Leads are threaded through the open back of a small camera-stabiliser motor, and the opening is then closed with this part.

1. The motor's back is a flat ring, 35 mm outside and 26 mm inside.
2. It has four M2 threads, 4.5 mm deep, equally spaced on a 30.4 mm circle.
3. Leads fill the space inside the ring, so nothing may stand into it.
4. One of these motors hangs lowest on the parked aircraft, with its back 22 mm above the ground. Nothing should stick out that could catch on grass.
5. It comes off for repairs to the leads.
6. Dust and knocks; no steady load. 5,000 a year.

Nothing may stand in or out, so this is a flat disc with sunk screws. It is laser cut from 5052-H32 sheet at 35 mm, flush with the motor, then drilled and countersunk. A moulded cap would need a tool and gain nothing.

The screws set the thickness. An M2 countersunk head is 4.48 mm across and sinks about 1.1 mm, so 1.9 mm of sheet leaves 0.8 mm of straight hole under the cone. M2 x 5 screws then reach 3.1 mm into the 4.5 mm threads. At 1.9 mm the disc still leaves 20 mm to the ground.

The 30.4 mm circle puts the countersinks almost at the disc's rim, with less than 0.1 mm left. The drilling must therefore be located from the outside diameter, and an occasional broken edge there is cosmetic.

The part in CadQuery (millimetres):

```python
"""Motor cover."""

import cadquery as cq

CAN_D = 35
CUP_CIRCLE = 30.4
COVER_T = 1.9
SUNK_HEAD = 4.48


def countersunk(places):
    """For M2 screws to ISO 10642."""
    return places.cskHole(2 * 1.1, SUNK_HEAD, 90)


drilled = True

cover = cq.Workplane("XY").circle(CAN_D / 2).extrude(COVER_T)
if drilled:
    cover = countersunk(cover.faces(">Z").workplane().polarArray(CUP_CIRCLE / 2, 45, 360, 4))

result = cover
```
